Design the fixed plate that bears a disconnector's hand lever and stops it at both ends. It is carried by an arch of steel bar on the door post.

Datum: the pivot axis. 0° points straight away from the post; angles run counter-clockwise, seen from the lever.

- Arch: its edge meets the plate's rear face. The bow lies at radii of 30 to 36 mm; two straight feet lie 15 to 21 mm behind the axis, 42 to 70 mm to each side.
- Spindle: 15.9 mm across.
- Brake: a disc spring, 31.5 mm outside, presses its rim on the rear face with 1,650 N. Washers of 22 mm run on the front.
- Stops: the lever's 5.5 mm dog, 24 mm from the axis, must halt at 100° and at -60°. It reaches 2.9 mm behind the front face.
- Load: 300 N at 155 mm radius, against either stop.

Dry indoor use; 3,000 a year; no die.

Bearing and stops share one flat plate, so the lever's travel doesn't depend on how parts are set at assembly. It is 4 mm S355, laser-cut without a die and welded to the arch's edge.

- **Stops.** Two shoulders face the open sector. Each is set back 2.75 mm, half the dog's width, from a radial line, so the dog's centre halts at 100° and -60°. At 300 N a shoulder takes 300 × 155/24 = 1.9 kN. The plate is thicker than the dog's 2.9 mm reach, so all of that length bears.
- **Bearing.** The hole is drilled and reamed to 16 mm, which gives the spindle 0.1 mm of play. At the stop it presses with about 1.9 - 0.3 = 1.6 kN, or 1,600/(16 × 4) = 25 MPa.
- **Boss.** A 34 mm round seats the whole 31.5 mm spring and stays 4.25 mm inside the dog's path.
- **Back.** The plate runs on along both feet and ties them together.

The part in build123d (millimetres):

```python
"""Web. Bears the spindle; its two shoulders stop the handle."""

from math import cos, radians, sin
from build123d import *

PLATE_T = 4
SWING = 160
ARCH_T = 6
ARCH_R = 33
ARCH_BEND = 9
ARCH_BACK = 21
ARCH_L, FOOT_R = 140, 4
BOSS_R = 17
STOP_ANGLE = 20
DOG_D = 5.5
SPINDLE_HOLE = 16


def polar(r, angle):
    return Vector(r * cos(radians(angle)), r * sin(radians(angle)))


on, off = STOP_ANGLE + SWING / 2, STOP_ANGLE - SWING / 2
on_face = [polar(r, on) + polar(DOG_D / 2, on + 90) for r in (0, ARCH_R)]
off_face = [polar(r, off) + polar(DOG_D / 2, off - 90) for r in (ARCH_R - 1, 0)]
end = ARCH_L / 2 - FOOT_R
foot = [(-ARCH_BACK, end), (ARCH_T - ARCH_BACK, end), (ARCH_T - ARCH_BACK, ARCH_R + ARCH_BEND)]
with BuildPart() as web:
    with BuildSketch() as outline:
        Polygon(*[(x, -y) for x, y in foot], *off_face, *on_face, *foot[::-1], align=None)
        Circle(BOSS_R)
        fillet(outline.vertices(), 2)
        Circle(SPINDLE_HOLE / 2, mode=Mode.SUBTRACT)
    extrude(amount=PLATE_T)

result = web.part
```
